This part closes the front of a small servo motor, carries the front shaft bearing and bolts the motor to a machine. Datum: the mounting face, z forward, angles about the shaft.

- Machine: 40 mm square flange, 30 H7 recess for a 2.5 mm pilot, two M4 screws on a 46 mm circle at 135° and 315°, with their heads on the motor's side.
- Bearing: 608 (8 x 22 x 7), rear face at z = -5.8, held both ways by its outer ring. A sleeve under 11 mm across must reach its inner ring from the front.
- Stator frame: 40 mm square, with its corners at 135° and 315° cut back to a radius of 19.4 mm to pass the M4 heads, end face at z = -7.5, bore 37 H7, clear for 2.8 mm. This joint must be sealed to IP65.
- Two M2.5 tie screws from behind, at radius 23.5 mm, 45° and 225°, reaching 4.9 mm past the frame.
- Windings: keep ahead of z = -10.
- Loads: 85 N radial and 40 N axial at the bearing.
- 20,000 a year.

Pilot, bearing seat and frame spigot must run true to one another, while the rest only needs to be stiff. At 20,000 a year that suits a die casting in A380 with those faces turned.

The bearing reaches forward into the pilot, which saves length. A lip stops its outer ring in front; a relief 18 mm across keeps the lip off the inner ring, and an 11 mm hole passes the sleeve. Behind, a 23 mm groove takes a DIN 472 circlip, with 1.1 mm of width for clip and shim.

The spigot is 36.97 mm across and 2.3 mm long, so it ends before the bore's clear length does. Its groove leaves 0.8 mm under the frame's bore for a 1 mm O-ring, a squeeze of 20%.

Two corners are cut back to ears 4.5 mm thick, so the M4 heads sit beside the body. A 7 mm head clears the 19.4 mm radius by only 0.1 mm, so the body's 0.5 mm blend into the ear would stand up to 0.2 mm high under the head's edge and tilt it. Each M4 hole therefore has a spot face 7.5 mm across, cut from behind and sunk 0.1 mm so that it cleans up the cast face; it leaves 4.4 mm of ear under the head and takes up to 0.15 mm off the body beside it. The other two stay full depth and are tapped for the tie screws. A drafted pocket between bearing boss and spigot avoids a thick lump in the casting and leaves a web of at least 3.5 mm.

The part in CadQuery (millimetres):

```python
"""Front shield."""

import math
import cadquery as cq

SQUARE, EDGE_R, BLEND_R = 40, 0.8, 0.5
BLOCK_HALF, WAIST_R, RELIEF_R = 12.3, 19.4, 3  # the relieved corners pass the head of an M4 socket screw
PILOT_D, PILOT_H = 29.99, 2.5  # 30 h7, the pilot of the 40 mm servo flange
MOUNT_CIRCLE, MOUNT_HOLE, EAR_T = 46, 4.5, 4.5  # PCD 46 for two M4 screws
SPOT_FACE_D, SPOT_FACE_DEPTH = 7.5, 0.1  # seats the 7 mm head clear of the blend
SHIELD_L = 7.5
SHIELD_DRAFT = 1
CORE_DRAFT = 3
MOUNT_ANGLES, TIE_ANGLES = (135, 315), (45, 225)
TIE_R = 23.5
FRAME_Z = -SHIELD_L
LEAD_IN = 0.3
EDGE_BREAK = 0.3  # round the mounting face
FRAME_BORE = 37
SPIGOT_D, SPIGOT_L, SPIGOT_BORE = 36.97, 2.3, 33.6
SEAL_DEPTH = 0.8
SEAL_GROOVE_W = 1.3
SEAL_GROOVE_AT = 0.3
SHIELD_BOSS_R, SHIELD_WEB, LIP_RELIEF_D = 13.2, 3.5, 18
SHAFT_HOLE = 11  # passes the sleeve that presses the inner ring onto the shaft
FRONT_BEARING = (8, 22, 7)
FRONT_BEARING_Z = -5.8  # its rear face
CIRCLIP_GROOVE = 23
CIRCLIP_SLOT = 1.1
CIRCLIP_EDGE = 1.5


def polar(radius, angle):
    return radius * math.cos(math.radians(angle)), radius * math.sin(math.radians(angle))


def around(radius, angles, z=0):
    return [(*polar(radius, angle), z) for angle in angles]


def slope(length, degrees):
    return length * math.tan(math.radians(degrees))


def turned(*points):
    """A solid turned about the axis, from (radius, z) points."""
    return cq.Workplane("XZ").polyline(points).close().revolve(360, (0, 0), (0, 1))


def spigot_outline():
    """The shield's spigot with its O-ring groove, from the seam to its tip."""
    r, root = SPIGOT_D / 2, FRAME_BORE / 2 - SEAL_DEPTH
    steps = [(r, 0), (r, SEAL_GROOVE_AT), (root, SEAL_GROOVE_AT), (root, SEAL_GROOVE_AT + SEAL_GROOVE_W), (r, SEAL_GROOVE_AT + SEAL_GROOVE_W), (r, SPIGOT_L - LEAD_IN), (r - LEAD_IN, SPIGOT_L)]
    return [(radius, FRAME_Z - along) for radius, along in steps]


SHIELD_BOSS_Z = FRONT_BEARING_Z - CIRCLIP_SLOT - CIRCLIP_EDGE
FRONT_LIP_Z = FRONT_BEARING_Z + FRONT_BEARING[2]


def shield_pocket():
    """The cored ring between the bearing boss and the spigot."""
    mouth = FRAME_Z - SPIGOT_L
    lean = slope(-mouth - SHIELD_WEB, CORE_DRAFT)
    section = (
        cq.Sketch()
        .polygon([
            (SHIELD_BOSS_R, mouth),
            (SPIGOT_BORE / 2, mouth),
            (SPIGOT_BORE / 2 - lean, -SHIELD_WEB),
            (SHIELD_BOSS_R + lean, -SHIELD_WEB),
            (SHIELD_BOSS_R, mouth),
        ])
        .vertices(">Y")
        .fillet(EDGE_R)
    )
    return cq.Workplane("XZ").placeSketch(section).revolve(360, (0, 0), (0, 1))


def ear_corner(grow=0):
    """Outline of the recess in the +x -y corner, grown all round by the draft."""
    side = SQUARE - 2 * BLOCK_HALF + 2 * grow
    return (
        cq.Sketch()
        .push([(SQUARE / 2, -SQUARE / 2)])
        .rect(side, side)
        .reset()
        .circle(WAIST_R - grow, mode="s")
        .vertices(cq.selectors.BoxSelector((0, -WAIST_R, -1), (WAIST_R, 0, 1)))
        .fillet(RELIEF_R + grow)
        .reset()
    )


def ear_recesses():
    """The corners behind the two ears, blended into their floors."""
    rear = ear_corner(slope(SHIELD_L, SHIELD_DRAFT)).moved(cq.Location(cq.Vector(0, 0, -SHIELD_L)))
    recess = (
        cq.Workplane("XY", origin=(0, 0, -EAR_T))
        .placeSketch(ear_corner(), rear)
        .loft()
        .edges(">Z")
        .fillet(BLEND_R)
    )
    return recess.union(recess.rotate((0, 0, 0), (0, 0, 1), 180))


def shield_flange():
    return (
        cq.Workplane("XY")
        .placeSketch(cq.Sketch().rect(SQUARE, SQUARE).vertices().fillet(EDGE_R).reset())
        .extrude(-SHIELD_L, taper=SHIELD_DRAFT)
        .cut(ear_recesses())
        # outer rims of the ears
        .edges()
        .filter(lambda e: abs(e.Center().z + EAR_T) < 0.01 and max(abs(e.Center().x), abs(e.Center().y)) > WAIST_R)
        .fillet(BLEND_R)
    )


seat, groove, tip = FRONT_BEARING[1] / 2, CIRCLIP_GROOVE / 2, FRAME_Z - SPIGOT_L

pilot = turned((0, 0), (PILOT_D / 2, 0), (PILOT_D / 2, PILOT_H - LEAD_IN), (PILOT_D / 2 - LEAD_IN, PILOT_H), (0, PILOT_H))
spigot = turned((0, FRAME_Z), *spigot_outline(), (SHIELD_BOSS_R + 1, tip), (SHIELD_BOSS_R + 1, SHIELD_BOSS_Z), (0, SHIELD_BOSS_Z))
bore = turned((0, PILOT_H), (SHAFT_HOLE / 2, PILOT_H), (SHAFT_HOLE / 2, FRONT_LIP_Z + LEAD_IN), (LIP_RELIEF_D / 2, FRONT_LIP_Z + LEAD_IN), (LIP_RELIEF_D / 2, FRONT_LIP_Z),
              (seat, FRONT_LIP_Z), (seat, FRONT_BEARING_Z), (groove, FRONT_BEARING_Z), (groove, FRONT_BEARING_Z - CIRCLIP_SLOT), (seat, FRONT_BEARING_Z - CIRCLIP_SLOT),
              (seat, SHIELD_BOSS_Z + LEAD_IN), (seat + LEAD_IN, SHIELD_BOSS_Z), (0, SHIELD_BOSS_Z))

shield = (
    shield_flange()
    .edges(">Z")
    .chamfer(EDGE_BREAK)
    .union(pilot)
    .union(spigot)
    .cut(shield_pocket())
    .cut(bore)
)

# screw hole with its lead-in and spot face, cut from behind
mount = turned((0, -SHIELD_L), (SPOT_FACE_D / 2, -SHIELD_L), (SPOT_FACE_D / 2, 0), (MOUNT_HOLE / 2 + LEAD_IN, 0),
               (MOUNT_HOLE / 2, LEAD_IN), (MOUNT_HOLE / 2, EAR_T), (0, EAR_T))
for place in around(MOUNT_CIRCLE / 2, MOUNT_ANGLES, SPOT_FACE_DEPTH - EAR_T):
    shield = shield.cut(mount.translate(place))

ties = cq.Workplane("XY").pushPoints(around(TIE_R, TIE_ANGLES)).circle(2.5 / 2).extrude(2 * SHIELD_L, both=True)  # M2.5 for the tie screws

result = shield.cut(ties)
```
